Between a robot's tool flange and the servo of a small gripper we need a connecting piece. The flange is 40 mm across, with four M5 threads at 90° on a 31.5 mm circle and a 5 mm pin on the same circle, midway between two threads. The pin is a tight-fit one, 5.03 mm thick, and stands 3 mm out. The wrist begins 8 mm behind the flange's face. The servo's back is 20 x 40 mm, its short side in line with two opposite M5 threads. It has a 10 mm pilot and four M3 threads at ±5.5 and ±15 mm from the centre. A 5 mm electrical plug on the axis must pass through. Gripper and 2 kg of work load the joint with about 3 N m, and the servo should stand close to the flange. 1,000 a year.

Every millimetre here moves the work away from the wrist, so the piece is a disc only 4 mm thick. Both sets of screws are countersunk. The servo's four go in from the flange side and vanish under it; the flange screws go in from the front.

Only two M5 screws are used. The other two threads lie under the servo, and 3 N m doesn't need them.

A skirt 5 mm deep fits over the 40 mm flange and centres the adapter, stopping 3 mm short of the wrist. The pin only sets the angle, so its hole is a slot, 5.05 mm wide and 0.5 mm longer radially. It can't fight the skirt. The central 10 mm bore takes the servo's pilot and passes the plug.

It is turned from 6061, then drilled and slotted.

The part in build123d (millimetres):

```python
"""Gripper adapter. Z is the tool's axis, from the wrist's centre: the flange's face is at z = 80, the servo's back at z = 84."""

import math
from collections import namedtuple
from build123d import *

X, Y, Z = Vector(1, 0, 0), Vector(0, 1, 0), Vector(0, 0, 1)
FLANGE_DISTANCE = 80
PITCH = {2: 0.4, 3: 0.5, 4: 0.7, 5: 0.8, 6: 1, 8: 1.25, 10: 1.5, 12: 1.75, 14: 1.5, 16: 1.5, 20: 1.5}
TAP_DRILL = {3: 2.5, 4: 3.3, 5: 4.2, 6: 5, 8: 6.8, 10: 8.5, 12: 10.2, 14: 12.5, 16: 14.5, 20: 18.5}
CLEARANCE = {3: 3.4, 4: 4.5, 5: 5.5, 6: 6.6, 8: 9, 12: 13.5}
SUNK_HEAD = {3: 6.7, 4: 9, 5: 11.2, 6: 13.4}
DRILL_POINT = 140
DOWEL_GRIP, DOWEL_PLAY = 0.03, 0.02  # the flange's pin is 0.03 over its nominal 5 mm, and its slot leaves it 0.02 of play
FLANGE_D = 40
FLANGE_PCD = 31.5
FLANGE_PIN = 5
ADAPTER_D, ADAPTER_BORE, ADAPTER_FROM, ADAPTER_TO = 53, 10, 75, 84
SERVO_BACK_SCREWS, SERVO_EAR_SCREWS, SERVO_SLEEVE_SCREWS = ([(s * x, t * y) for s in (-1, 1) for t in (-1, 1)] for x, y in ((5.5, 15), (5, 23.5), (6.5, 6.5)))


def polar(r, angle, centre=(0, 0)):
    return (centre[0] + r * math.cos(math.radians(angle)), centre[1] + r * math.sin(math.radians(angle)))


def circle(pcd, count, start=None, centre=(0, 0)):
    """Evenly spaced points that straddle the first axis, unless a start is given."""
    return [polar(pcd / 2, (180 / count if start is None else start) + 360 * k / count, centre) for k in range(count)]


def across(way, level):
    """The plane square to an axis at that level; it is drawn on in y z, x z or x y."""
    return Plane.YZ.offset(level) if way.X else Plane.XZ.offset(-level) if way.Y else Plane.XY.offset(level)


def spot(way, level, pair=(0, 0)):
    return across(way, level).from_local_coords(tuple(pair))


def spots(way, level, pairs):
    return [spot(way, level, p) for p in pairs]


def frame(at, way, x=None):
    return Location(Plane(origin=at, x_dir=x or (Y if abs(way.X) > 0.99 else (X - way * way.X)), z_dir=way))


def rounded(corners, inset=0):
    """For each corner (u, v, radius) of a polygon drawn in by inset: its arc's start, middle and end, and the radius, negative clockwise."""
    points = [Vector(c[0], c[1]) for c in corners]
    sense = math.copysign(1, sum(a.cross(b).Z for a, b in zip(points, points[1:] + points[:1])))
    arcs = []
    for k, corner in enumerate(corners):
        a, b = (points[k] - points[k - 1]).normalized(), (points[(k + 1) % len(points)] - points[k]).normalized()
        turn = math.atan2(a.cross(b).Z, a.dot(b))
        side = math.copysign(1, turn)
        tip = points[k] + Z.cross(a + b) * (sense * inset / (1 + a.dot(b)))
        radius = max(corner[2] - inset * side * sense, 0.5) if len(corner) > 2 and corner[2] else 0
        leg = radius * math.tan(abs(turn) / 2)
        middle = tip + (b - a).normalized() * radius * (1 / math.cos(turn / 2) - 1) if radius else tip
        arcs.append((tip - a * leg, middle, tip + b * leg, radius * side))
    return arcs


def outline(corners, inset=0):
    """A polygon with rounded corners, as a face."""
    arcs = rounded(corners, inset)
    with BuildSketch(mode=Mode.PRIVATE) as sketch:
        with BuildLine():
            for before, (start, middle, end, radius) in zip(arcs[-1:] + arcs, arcs):
                if (start - before[2]).length > 1e-6:
                    Line(before[2], start)
                if radius:
                    ThreePointArc(start, middle, end)
        make_face()
    return sketch.face()


def turned(profile, at=(0, 0, 0), way=Z, mode=Mode.ADD):
    """Revolves corners (radius, height, fillet) about an axis."""
    return revolve(frame(at, way) * (Plane.XZ * outline(profile)), Axis(at, way), mode=mode)


Holes = namedtuple("Holes", "name way at d depth kind over sink through", defaults=("drill", 0, 0, False))  # drill, flat, tap or ream
Bore = namedtuple("Bore", "name way at d depth cored over lead", defaults=(0, 0, 0.5))
Groove = namedtuple("Groove", "name way level path width over")  # two points, or three on an arc


def pilot_drill(holes):
    """Diameter and depth of the drilling that comes before a tap or a reamer."""
    if holes.kind == "tap":
        return TAP_DRILL[holes.d], holes.depth + (0 if holes.through else 2.5 * PITCH[holes.d])
    if holes.kind == "ream":
        return round(holes.d - 0.2, 1), holes.depth + (0 if holes.through else 1)
    return holes.d, holes.depth


def machine(*features):
    """Cuts the features from the piece that is being built."""
    for f in features:
        if isinstance(f, Holes):
            (d, depth), r = pilot_drill(f), f.d / 2
            tip = 0 if f.kind == "flat" or f.through else d / 2 / math.tan(math.radians(DRILL_POINT / 2))
            mouth = [(f.sink / 2, 0), (r, r - f.sink / 2)] if f.sink else [(r, f.over)]
            pilot = [(d / 2, -f.depth), (d / 2, -depth)] if depth > f.depth else []
            cutter = turned([(0, f.over), *mouth, (r, -f.depth), *pilot, (0, -depth - tip)], mode=Mode.PRIVATE)
            with Locations(*[frame(p, f.way) for p in f.at]):
                add(cutter, mode=Mode.SUBTRACT)
        elif isinstance(f, Bore):
            r = f.d / 2
            mouth = [(r + f.lead, 0), (r, -f.lead)] if f.lead else [(r, f.over)]
            turned([(0, f.over), *mouth, (r, -f.depth), (0, -f.depth)], f.at, f.way, Mode.SUBTRACT)
        elif isinstance(f, Groove):
            with BuildSketch(across(f.way, f.level), mode=Mode.PRIVATE) as track:
                with BuildLine() as middle:
                    (Line if len(f.path) == 2 else ThreePointArc)(*f.path)
                SlotArc(middle.wire(), f.width)
            extrude(track.sketch, f.over, dir=f.way, mode=Mode.SUBTRACT)
        else:
            extrude(across(f.way, f.level) * outline(f.corners), f.over, dir=f.way, mode=Mode.SUBTRACT)


def drilled(name, way, level, pairs, d, depth, **more):
    return Holes(name, way, spots(way, level, pairs), d, depth, through=True, **more)


def revolved(profile, *cuts):
    with BuildPart() as piece:
        turned(profile)
        machine(*cuts)
    return piece.part


FLANGE_PIN_ANGLE = 45
PIN_SLOT = 0.5
ADAPTER = [(FLANGE_D / 2 + 0.5, ADAPTER_FROM), (ADAPTER_D / 2, ADAPTER_FROM), (ADAPTER_D / 2, ADAPTER_TO - 1), (ADAPTER_D / 2 - 1, ADAPTER_TO), (ADAPTER_BORE / 2, ADAPTER_TO),
           (ADAPTER_BORE / 2, FLANGE_DISTANCE), (FLANGE_D / 2, FLANGE_DISTANCE), (FLANGE_D / 2, ADAPTER_FROM + 0.5)]
ADAPTER_CUTS = [
    drilled("flange screws", Z, ADAPTER_TO, circle(FLANGE_PCD, 2, 0), CLEARANCE[5], ADAPTER_TO - FLANGE_DISTANCE, sink=SUNK_HEAD[5]),
    Groove("slot of the locating pin", Z, FLANGE_DISTANCE - 0.5, [polar((FLANGE_PCD + s * PIN_SLOT) / 2, FLANGE_PIN_ANGLE) for s in (-1, 1)],
           FLANGE_PIN + DOWEL_GRIP + DOWEL_PLAY, ADAPTER_TO - FLANGE_DISTANCE + 0.5),
    drilled("servo screws", -Z, FLANGE_DISTANCE, SERVO_BACK_SCREWS, CLEARANCE[3], ADAPTER_TO - FLANGE_DISTANCE, sink=SUNK_HEAD[3]),
]

result = revolved(ADAPTER, *ADAPTER_CUTS)
```
